Each end of a cast-resin post insulator needs a metal thread for an M12 bolt. The post is 130 mm high and 52 mm thick at its neck. The bolts enter up to 17 mm deep, clamp copper bars at one end and a steel beam at the other, and are tightened with a spanner, so the thread must not turn in the resin. It lies flush with the post's end face and is in the mould when the resin is poured. At least 50 mm of resin must remain between the two threads of a post, and 10 mm round each, because one end is at 10 kV. Three posts per station, with two threads each, make 1,200 a year.

The flats of a hexagon bar stop the thread from turning, so the bar's own section does the work and no knurl is cut. Brass C360 saws and taps easily, doesn't rust and needs no coating.

I saw 22 mm hexagon to 34 mm. The M12 thread is 26 mm deep, for bolts that enter by up to 17 mm. It is blind, with 8 mm of solid bar behind it, so no resin runs into the thread from below. The wall over the thread is 5 mm at the flats.

Two inserts leave 130 - 68 = 62 mm of resin between them, and their corners, 25.4 mm across, keep 13 mm to the neck's surface.

There is no groove against pull-out. The clamped bar or beam bears on the insert's flush end, so tightening doesn't draw it from the resin; an outward load on the post rests on the bond alone.

The part in OpenSCAD (millimetres):

```openscad
// Insulator insert.

$fn = 96;

INSERT_D = 22;
INSERT_L = 34;
TAPPED = 26;
eps = 0.01;

// A cylinder along z between two heights.
module rod(d, start, end) {
    translate([0, 0, start])
        cylinder(d = d, h = end - start);
}

module hexagon(flats, start, end) {
    translate([0, 0, start])
        cylinder(r = flats / sqrt(3), h = end - start, $fn = 6);
}

difference() {
    hexagon(INSERT_D, -INSERT_L, 0);
    rod(12, -TAPPED, eps);
}
```
